A ten-turn potentiometer measures the angle of a robot's turret, and your gear drives it from the turret's rim. The turret gear has 244 teeth of module 1.25 and turns 265 degrees between its end stops. The potentiometer must never reach its own ends. Its place on the plate is still free and will follow your gear.

Heights count from the plate's top. The turret gear lies between 12.65 and 19 mm. The potentiometer's 6.35 mm shaft rises to 21.8 mm, and its bushing and nut end at 2.6 mm. A bearing ring, 300 mm in diameter, fills the space below the turret gear. The only load is the potentiometer's friction. The setting must be adjustable at assembly. One piece a year, open to room dust.

Turns decide the tooth count. With 20 teeth the potentiometer makes 265 / 360 x 244 / 20 = 9.0 turns, half a turn short of each end. With 18 it would make 9.98, and no setting would be safe.

The 27.5 mm blank is turned from 7075-T6 and hobbed. Load is negligible; hard anodising is there for wear. Standing 165.3 mm from the pan axis, with 0.3 mm of play, the tooth tips clear the bearing ring by 1.5 mm.

A 16 mm hub, 8 mm high, lies under the 12 mm teeth. Set 3 mm above the plate, the gear clears the bushing, and its teeth span 11 to 23 mm, overlapping the turret gear at both edges. An M3 set screw in the hub grips the shaft at any angle, which gives the adjustment.

The part in CadQuery (millimetres):

```python
"""Sensor gear. Its origin lies on the hub's lower face, 3 mm above the plate's top."""

from math import acos, cos, degrees, radians, sin, tan
import cadquery as cq


def polar(r, angle):
    return r * cos(radians(angle)), r * sin(radians(angle))


MODULE = 1.25
SENSOR_TEETH = 20
BACKLASH = 0.12
PINION_HUB = 8
PINION_FACE = 12
SENSOR_HUB_D = 16
POT_SHAFT = 6.35


def teeth(count, plane):
    """The sketch of an involute wheel with 20 degree flanks and a tooth on +x."""
    pitch_r, pressure = MODULE * count / 2, radians(20)
    base_r, root_r, tip_r = pitch_r * cos(pressure), pitch_r - 1.25 * MODULE, pitch_r + MODULE

    def half_tooth(r):
        roll = acos(min(base_r / r, 1))
        return 90 / count - degrees(BACKLASH / 2 / pitch_r - (tan(pressure) - pressure) + tan(roll) - roll)

    radii = (root_r, base_r, (base_r + tip_r) / 2, tip_r)
    wheel = plane
    for k in range(count):
        rising, falling = ([polar(r, 360 * k / count + s * half_tooth(r)) for r in radii] for s in (-1, 1))
        wheel = wheel.lineTo(*rising[0]) if k else wheel.moveTo(*rising[0])
        wheel = (
            wheel.lineTo(*rising[1])
            .threePointArc(rising[2], rising[3])
            .lineTo(*falling[3])
            .threePointArc(falling[2], falling[1])
            .lineTo(*falling[0])
        )
    return wheel.close()


count = SENSOR_TEETH
hub_d = SENSOR_HUB_D
shaft = POT_SHAFT
set_screw = 3

gear = teeth(count, cq.Workplane("XY", origin=(0, 0, PINION_HUB))).extrude(PINION_FACE)
hub = cq.Workplane("XY").circle(hub_d / 2).extrude(PINION_HUB)
screw_hole = cq.Workplane("YZ", origin=(0, 0, PINION_HUB / 2)).circle(set_screw / 2).extrude(-hub_d)

result = (
    gear.union(hub)
    .faces("<Z")
    .workplane(origin=(0, 0, 0))
    .hole(shaft)
    .cut(screw_hole)
)
```
